Each driven wheel of an 87 kg floor robot hangs in a trailing arm. Design that arm; 3,000 are needed a year.

Datum: the pivot axis, in the arm's middle plane; y rearward, z up.

- Pivot: a 10 mm pin in flanged plastic bushes, 12 mm outside, flange 1 mm thick. The fixed cheeks that carry it are 47.7 mm apart.
- A second fixed 10 mm pin at y = 32, z = 0 must limit the swing to 15 degrees upward from level.
- Wheel axle at y = 60, z = 0: 14 mm with two 12 mm flats, clamped by a nut. A spacer on it, 20 mm outside and 38.7 mm long, stands between the arm's walls and bears the clamping. Peak torque 9 N m.
- The tyre's middle lies 64 mm to one side. Wheel load up to 427 N.
- A 29 mm coil spring over the axle, seated at z = 26, presses down with 220 to 380 N. A 20 mm rubber buffer with an M6 stud centres it.
- Wet floors and cleaner.

The wheel sits 64 mm to one side, so the arm mostly resists twist: 427 N × 64 mm = 27 N m. A U section, 45 mm wide, gives two walls far apart. Only the 3 mm walls back the bushes. Their middles are 42 mm apart, so each bush takes 27.3 N m / 42 mm = 650 N, or 22 MPa on 10 x 3 mm. Bushes of fibre-filled nylon are rated well above that; plain nylon isn't. The width leaves 0.35 mm a side between bush flanges and cheeks.

It is laser cut from 3 mm S235, whose yield strength is guaranteed, bent twice, tumbled and zinc plated. The bush holes are reamed to 12 mm after bending.

The second pin runs in 18.4 mm holes. In 15 degrees they move 8.4 mm past it, which with the pin's 10 mm gives that size, so the arm needs no separate stops.

The axle holes copy the flats with 0.2 mm play, and so carry the motor's torque. The top web at z = 26 seats the spring straight over the axle, with a 6.6 mm hole for the buffer's stud.

The model, in build123d:

```python
"""Wheel arm. About its pivot. The second pin runs in the large holes and ends the travel."""

import math
from build123d import *

FAR = 800  # beyond the product
T, BEND_R = 3, 3.5  # the arm's sheet and its inside bend radius
X, Y, Z = Vector(1, 0, 0), Vector(0, 1, 0), Vector(0, 0, 1)


def facing(at, way):
    """The plane at a point that faces that way; its x lies level."""
    way = Vector(way)
    return Plane(Vector(at), X if abs(way.X) < 0.9 else Y, way)


def rod(at, way, d, length, draft=0):
    """A cylinder from a point along a way; with draft it widens as it goes."""
    if draft:
        return Solid.make_cone(d / 2, d / 2 + length * math.tan(math.radians(draft)), length, facing(at, way))
    return Solid.make_cylinder(d / 2, length, facing(at, way))


def brick(x0, x1, y0, y1, z0, z1):
    return Solid.make_box(abs(x1 - x0), abs(y1 - y0), abs(z1 - z0), Plane((min(x0, x1), min(y0, y1), min(z0, z1))))


def outline(points, plane=Plane.XY):
    """A face through (u, v) corners; (u, v, r) is rounded."""
    with BuildSketch(plane) as sketch:
        Polygon(*[p[:2] for p in points], align=None)
        for u, v, r in (p for p in points if len(p) == 3):
            fillet(sketch.vertices().sort_by_distance((u, v, 0))[0], r)
    return sketch.sketch.face()


def across(points, x0=-FAR, x1=FAR):
    """The prism along x of a (y, z) outline."""
    return Solid.extrude(outline(points, Plane.YZ.offset(x0)), X * (x1 - x0))


def along(points, y0=-FAR, y1=FAR):
    """The prism along y of an (x, z) outline."""
    return Solid.extrude(outline(points, Plane.XZ.offset(-y0)), Y * (y1 - y0))


def holes(points, way, d, depth=T):
    """Bores from the points along a way."""
    return [rod(Vector(at) - Vector(way), way, d, depth + 2) for at in points]


def strip(line, t=T, r=BEND_R):
    """The corners of a bent sheet's section: one face follows the line, the thickness lies to its left."""
    points = [Vector(p) for p in line]
    ways = [(b - a).normalized() for a, b in zip(points, points[1:])]
    near, far = [], []
    for p, a, b in zip(points, [ways[0], *ways], [*ways, ways[-1]]):
        q = p + Z.cross(a + b) * (t / (1 + a.dot(b)))
        turn = a.cross(b).Z
        radii = ((), ()) if abs(turn) < 1e-6 else ((r + t,), (r,)) if turn > 0 else ((r,), (r + t,))
        near.append((p.X, p.Y, *radii[0]))
        far.append((q.X, q.Y, *radii[1]))
    return near + far[::-1]


M6 = 6.6
AXLE_D = 14
AXLE_FLATS = 12
ARM_W = 45
ARM_L = 60
ARM_TOP = 26
ARM_SWING = 15
STOP_ARM = 32
PIN_D = 10
BUSH_D = 12


def flatted(at, way, d, flats, length):
    """A round with two flats, above and below."""
    x, y, z = at
    return rod(at, way, d, length) & brick(-FAR, FAR, -FAR, FAR, z - flats / 2, z + flats / 2)


half, mid = ARM_W / 2, math.radians(ARM_SWING / 2)
with BuildPart() as arm:
    add(along(strip([(half, -17), (half, ARM_TOP), (-half, ARM_TOP), (-half, -17)]), -13, ARM_L + 18))
    add(across([(-7, ARM_TOP), (-7, 15), (-13, 6), (-13, -17, 10), (ARM_L + 18, -17, 10), (ARM_L + 18, ARM_TOP)]), mode=Mode.INTERSECT)
    add(holes([(half, 0, 0)], -X, BUSH_D, ARM_W) + holes([(half, STOP_ARM * math.cos(mid), -STOP_ARM * math.sin(mid))], -X, round(PIN_D + STOP_ARM * 2 * mid, 1), ARM_W), mode=Mode.SUBTRACT)
    add(flatted((-ARM_W, ARM_L, 0), X, AXLE_D + 0.2, AXLE_FLATS + 0.2, 2 * ARM_W), mode=Mode.SUBTRACT)
    add(holes([(0, ARM_L, ARM_TOP)], -Z, M6), mode=Mode.SUBTRACT)

result = arm.part
```
